The little finger of a prosthetic hand needs a soft gripping face on its metal end segment. From the joint's axis, y points to the back of the finger and z to its tip, in mm. The metal has a central spine 3.4 thick, whose front edge runs from y −8.2 at z 12 to y −12.3 at z 28, with two 2.2 holes across it at z 11.6 and 17.5. At the joint it widens to a root 8.7 wide, which lies between y −3 and 3.5 and ends at z 9. Its nail covers the back; the nail's edge runs from y −2 at z 7 to y −11.8 at z 35, and is 13 wide at z 10 and 10 near the tip. Beside the spine the nail is hollow, with a wall of 1.4. The joint bends 90° toward the palm, where the previous segment must not jam the pad. It presses with 9.8 N in a pinch and at worst hooks 78 N, in sweat and dust. 500 a year.

A glued pad would peel at its edge under a 78 N hook, so I mould silicone straight onto the metal. It flows through the two holes in the spine, which lock it, and into the hollows behind the nail. The hollows have no undercut, so from z 19 to the tip nothing but adhesion holds the pad down, and silicone hardly sticks to bare metal. Unprimed, the pad's edge would lift at the tip and let in sweat and dust. Before moulding, the nickel-plated metal is therefore degreased and coated with a primer for silicone wherever the pad touches it, hollows included. The nail's outside stays unprimed, so that flash peels off it.

The outside continues the nail's surface without a step. It tapers from about 13 mm wide near the joint to under 10 at the tip, which closes in a dome. In front of the spine lie 3.2 mm of silicone, enough to wrap a small object before the metal is felt.

Near the joint the pad is cut back on a slope, from z 4.4 at y −2 to z 9.5 at the pad's front, y −10.9, which leaves room for the previous segment as the finger bends.

For grip, thirteen round dots stand 0.3 proud near the tip, in five staggered rows 2.2 apart. They are shallow, so the pad still leaves its mould easily.

CAD program (CadQuery, mm):

```python
"""Short pad, moulded onto metal that is primed for silicone."""

import math
import cadquery as cq

SIDE_PLAY = 0.15  # on each side of a plated hinge, between milled faces; the coats take 0.05 of it
FAR = 150
WALL = 1.5
BAR_TIP = (-6, 2.5)
LUG_HALF = 1.7
LUG_R = 2.3
EAR_R = 3
EAR_IN = 4.5
DISTAL = [(2, 6.7, -10, 5.3), (10, 6.4, -11, 4), (17, 5.8, -12.4, 2.3), (23, 5.8, -14, 0.7), (29, 5.3, -15.8, -4), (35, 4.8, -17.3, -8)]
DISTAL_FULL, DISTAL_DOME, NAIL_LINE, NAIL_Z = 2.6, 6, 0.9, 6.6
PAD_BASE = [(8, 3.9), (-2, 4.4), (-14, 11.2)]
ROOT_HALF, ROOT_BACK, ROOT_TOP, SPRING_ROOM = EAR_IN - SIDE_PLAY, 3.5, 9, 3.85
SPINE_COVER, SPINE_KEY = 3.2, 2.2  # silicone over the spine, and the holes that key it
NAIL_WALL, NAIL_HOLLOW_Z = 1.4, 10.5  # the nail is cast hollow, to keep the fingertip light
GRIP_DOT, GRIP_SUNK, GRIP_PITCH = 0.8, 0.5, 2.2


def polar(r, degrees):
    return r * math.cos(math.radians(degrees)), r * math.sin(math.radians(degrees))


def blend(rows, z):
    """The row at z, on curves that pass through the given rows and never overshoot them."""
    k = min(max(sum(r[0] <= z for r in rows) - 1, 0), len(rows) - 2)
    h = rows[k + 1][0] - rows[k][0]
    t, row = (z - rows[k][0]) / h, []
    for c in range(1, len(rows[0])):
        before, here, after = ((rows[i + 1][c] - rows[i][c]) / (rows[i + 1][0] - rows[i][0]) for i in (max(k - 1, 0), k, min(k + 1, len(rows) - 2)))
        p, q = (2 * here * s / (here + s) if here * s > 0 else 0 for s in (before, after))
        row.append((1 + 2 * t) * (1 - t) ** 2 * rows[k][c] + t * (1 - t) ** 2 * h * p + t * t * (3 - 2 * t) * rows[k + 1][c] + t * t * (t - 1) * h * q)
    return row


def oval(turn, full):
    c, s = polar(1, turn)
    r = (abs(c) ** full + abs(s) ** full) ** (-1 / full)
    return r * c, r * s


def sunk(surface, z, turn, depth):
    """The point of the section at z that lies depth under a surface."""
    at = surface(z, turn)
    normal = (surface(z, turn + 0.5) - surface(z, turn - 0.5)).cross(surface(z + 0.5, turn) - surface(z - 0.5, turn)).normalized()
    return at - cq.Vector(normal.x, normal.y, 0) * (depth / (1 - normal.z**2))


def lofted(surface, stations, depth=0, count=12):
    """A solid through sections of surface(z, turn); turns of 0 to 180 degrees are its back."""
    sections = []
    for z in stations:
        ring = [sunk(surface, z, 180 * k / count, depth) if depth else surface(z, 180 * k / count) for k in range(2 * count)]
        halves = []
        for points, way in ((ring[: count + 1], 1), (ring[count:] + ring[:1], -1)):
            ends = [cq.Vector(0, way * (points[1] - points[0]).Length, 0), cq.Vector(0, -way * (points[-1] - points[-2]).Length, 0)]
            halves.append(cq.Edge.makeSpline(points, tangents=ends, parameters=list(range(count + 1)), scale=False))
        sections.append(cq.Wire.assembleEdges(halves))
    return cq.Workplane(obj=cq.Solid.makeLoft(sections))


def limb_surface(rows, full, dome=0):
    def surface(z, turn):
        half, y0, y1 = blend(rows, z)
        closing = math.sqrt(max(1 - (max(z - rows[-1][0] + dome, 0) / dome) ** 2, 0)) if dome else 1
        c, s = oval(turn, full)
        return cq.Vector(c * half * closing, (y0 + y1) / 2 + s * (y1 - y0) / 2 * closing, z)

    return surface


def limb_body(rows, full, dome):
    start, end = rows[0][0], rows[-1][0] - dome
    steps = round((end - start) / 2)
    stations = [start + (end - start) * k / steps for k in range(steps + 1)]
    return lofted(limb_surface(rows, full, dome), stations + [end + polar(dome, a)[1] for a in (17, 34, 51, 68, 84)])


def grip_dots(surface, top, rows, spread, columns):
    """The dots on a pad, in staggered rows."""
    centres = [sunk(surface, top - r * GRIP_PITCH, 270 + (k - (columns - 1 - r % 2) / 2) * spread, GRIP_SUNK) for r in range(rows) for k in range(columns - r % 2)]
    dot = cq.Workplane("XY").sphere(GRIP_DOT).rotate((0, 0, 0), (0, 0, 1), 90)
    return cq.Compound.makeCompound([dot.translate(at).val() for at in centres])


def distal_body():
    above_base = (
        cq.Workplane("YZ")
        .polyline([*PAD_BASE, (-FAR, PAD_BASE[-1][1]), (-FAR, FAR), (PAD_BASE[0][0], FAR)])
        .close()
        .extrude(FAR, both=True)
    )
    return limb_body(DISTAL, DISTAL_FULL, DISTAL_DOME).intersect(above_base)


def nail_edge(length):
    return [(sum(blend(DISTAL, z)[1:]) / 2 + NAIL_LINE, z) for z in (NAIL_Z + (length + 1 - NAIL_Z) * k / 6 for k in range(7))]


def nail_zone(length):
    """Where the distal segment's metal shows."""
    line = nail_edge(length)
    hollow = lofted(limb_surface(DISTAL, DISTAL_FULL), [NAIL_HOLLOW_Z + (length - DISTAL_DOME - NAIL_HOLLOW_Z) * k / 10 for k in range(11)], NAIL_WALL)
    pockets = hollow.cut(cq.Workplane("XY").box(2 * LUG_HALF, 2 * FAR, 2 * FAR))
    return (
        cq.Workplane("YZ")
        .spline(line)
        .lineTo(FAR, line[-1][1])
        .lineTo(FAR, NAIL_Z)
        .close()
        .extrude(FAR, both=True)
        .cut(pockets)
    )


def spine_keys(length):
    return [(blend(DISTAL, z)[1] + SPINE_COVER + SPINE_KEY + 0.3, z) for z in (0.33 * length, 0.5 * length)]


def lug_tangent(corner, way):
    """Where a line from a corner touches the bars' lug."""
    dy, dz = corner[0] - BAR_TIP[0], corner[1] - BAR_TIP[1]
    turn = math.atan2(dz, dy) + way * math.acos(LUG_R / math.hypot(dy, dz))
    y, z = polar(LUG_R, math.degrees(turn))
    return BAR_TIP[0] + y, BAR_TIP[1] + z


def distal_bone(length):
    """Root, the bars' lug and the spine that the pad is keyed on."""
    heights = [length - DISTAL_DOME - 1, 0.6 * length, 0.35 * length]
    nail_side = [(blend(DISTAL, z)[2] - WALL, z) for z in reversed(heights)]
    pad_side = [(blend(DISTAL, z)[1] + SPINE_COVER, z) for z in heights]
    corners = [(-1, SPRING_ROOM + 1), (2, SPRING_ROOM + 1), *nail_side, *pad_side]
    start = lug_tangent(corners[0], -1)
    spine = (
        cq.Workplane("YZ")
        .polyline([start, *corners, lug_tangent(corners[-1], 1)])
        .threePointArc((BAR_TIP[0], BAR_TIP[1] - LUG_R), start)
        .close()
        .extrude(LUG_HALF, both=True)
    )
    root = (
        cq.Workplane("YZ")
        .polyline([(-EAR_R, SPRING_ROOM), (ROOT_BACK, SPRING_ROOM), (ROOT_BACK - 1, ROOT_TOP), (-EAR_R, ROOT_TOP)])
        .close()
        .extrude(ROOT_HALF, both=True)
    )
    keys = cq.Workplane("YZ").pushPoints(spine_keys(length)).circle(SPINE_KEY / 2).extrude(ROOT_HALF, both=True)
    return spine.union(root).cut(keys)


def pad_dots(length):
    return grip_dots(limb_surface(DISTAL, DISTAL_FULL, DISTAL_DOME), length - 3.5, 5, 26, 3)


length = 35

result = (
    distal_body()
    .cut(nail_zone(length))
    .cut(distal_bone(length))
    .union(pad_dots(length))
)
```
